Grit and fingers must be kept out of a truck's steering gears from below and from the front. Measured from the steering axis and the underside of the main gear, which is 276 mm across, a 286 mm shield turns with the gear with its underside 1.9 mm down, and two 60 mm gears run 162 mm from the axis with their undersides at least 1 mm up; the steel side walls stand 450 mm apart, each with a 25 mm lashing eye centred 170 mm ahead and 20 mm up, a steel cross beam ends 159 mm behind the axis, a ledge reaches 170 mm ahead, and a removable deck that must not be touched lies 45 mm up. A grease gun has to reach the teeth from the front on the centre line, 14 mm up; the part bears only its own weight, and 200 are needed a year.

A floor and a front wall are enough, since side walls and beam already close the other sides, but for the two lashing eyes. At 20 mm up, the front wall runs across both eyes: it gets in a hook's way and leaves 16 mm of their 25 mm open into the gear space. The side walls' designer is therefore asked to move them 45 mm down before the pan is made, to 25 mm below the gear's underside; the pan is drawn for them there, where they clear the floor by 7 mm. One piece of 3 mm S355 sheet gives both, laser-cut with a single bend and welded to walls and beam.

The floor's upper face lies 2 mm under the main gear, just below the turning shield. Its round opening is 292 mm, so a 3 mm ring is left round the shield: narrow enough to keep fingers out, wide enough for welding error. Left open, it lets grit finer than 3 mm through, so a ring of 1 mm felt, 286 mm inside and 310 mm outside, is glued on the floor after welding, centred on the steering axis. It reaches the shield's rim all round and stays 2 mm under the small gears.

The front turns up 175 mm ahead of the axis and clears the ledge by 3.5 mm. It stops 1 mm short of the deck, so the deck can be bolted down flat and taken off again. Grit finer than 1 mm still gets in over its edge, so as drawn the pan misses the need to keep grit out here, and nothing can close the slit without touching the deck. The buyer must be asked to allow soft foam there: a strip 5 mm thick and 10 mm high, stuck along the wall's front face and standing 2 mm above its edge, so that the deck squeezes it by 1 mm and still lies flat.

A 10 mm hole in the front wall, 14 mm above the gear's underside, lets the grease gun in. Left open it lets grit in too, so a push-in plug for a 10 mm hole closes it between greasings.

The part in OpenSCAD (millimetres):

```openscad
// Gear pan. The steering axis stands at x = 375, y = 0, with +x ahead; the main gear's underside is at z = 270.

$fn = 96;
eps = 0.01;

T3 = 3.04;
T8 = 7.94;
FORK_Y = 215;
LUG_GAP = 20;
REAR_X = 183;
REAR_FACE = REAR_X + T8;
WALL_IN = FORK_Y + LUG_GAP / 2;
SEAT_Z = 317;
SEAT_DEEP = 2;
DECK_Z = SEAT_Z - SEAT_DEEP;
RAM_BEAM = [25, 60];
STEER_X = 375;
GEAR_W = 20;
SLEW_H = 25;
SLEW_Z = SEAT_Z - SLEW_H;
GEAR_Z = SLEW_Z - 2 - GEAR_W;
SHIELD_D = 286;
PAN_TOP = GEAR_Z - 2;
PAN_FRONT = 550;

function arc(c, r, a0, a1, n = 24) =
    [for (i = [0:n]) let (a = a0 + (a1 - a0) * i / n) c + r * [cos(a), sin(a)]];

// The section of a sheet of thickness t, with inside radius r:
// a floor from x0 with its top at z0, bent up to z1 around the middle line x1.
module bent_strip(x0, x1, z0, z1, t, r) {
    bend = [x1 - t / 2 - r, z0 + r];
    polygon(concat(
        [[x0, z0], [x0, z0 - t]],
        arc(bend, r + t, -90, 0),
        [[x1 + t / 2, z1], [x1 - t / 2, z1]],
        arc(bend, r, 0, -90)
    ));
}

module gear_pan() {
    difference() {
        rotate([90, 0, 0])
            linear_extrude(2 * WALL_IN, center = true)
                bent_strip(REAR_FACE + RAM_BEAM[0], PAN_FRONT, PAN_TOP, DECK_Z - 1, T3, T3);

        // a felt ring on the floor closes the gap to the shield
        translate([STEER_X, 0, PAN_TOP - T3 - eps])
            cylinder(d = SHIELD_D + 6, h = T3 + 2 * eps, $fn = 360);

        // for the grease gun; plugged between greasings
        translate([PAN_FRONT - T3, 0, GEAR_Z + GEAR_W * 0.7])
            rotate([0, 90, 0])
                cylinder(d = 10, h = 2 * T3);
    }
}

gear_pan();
```
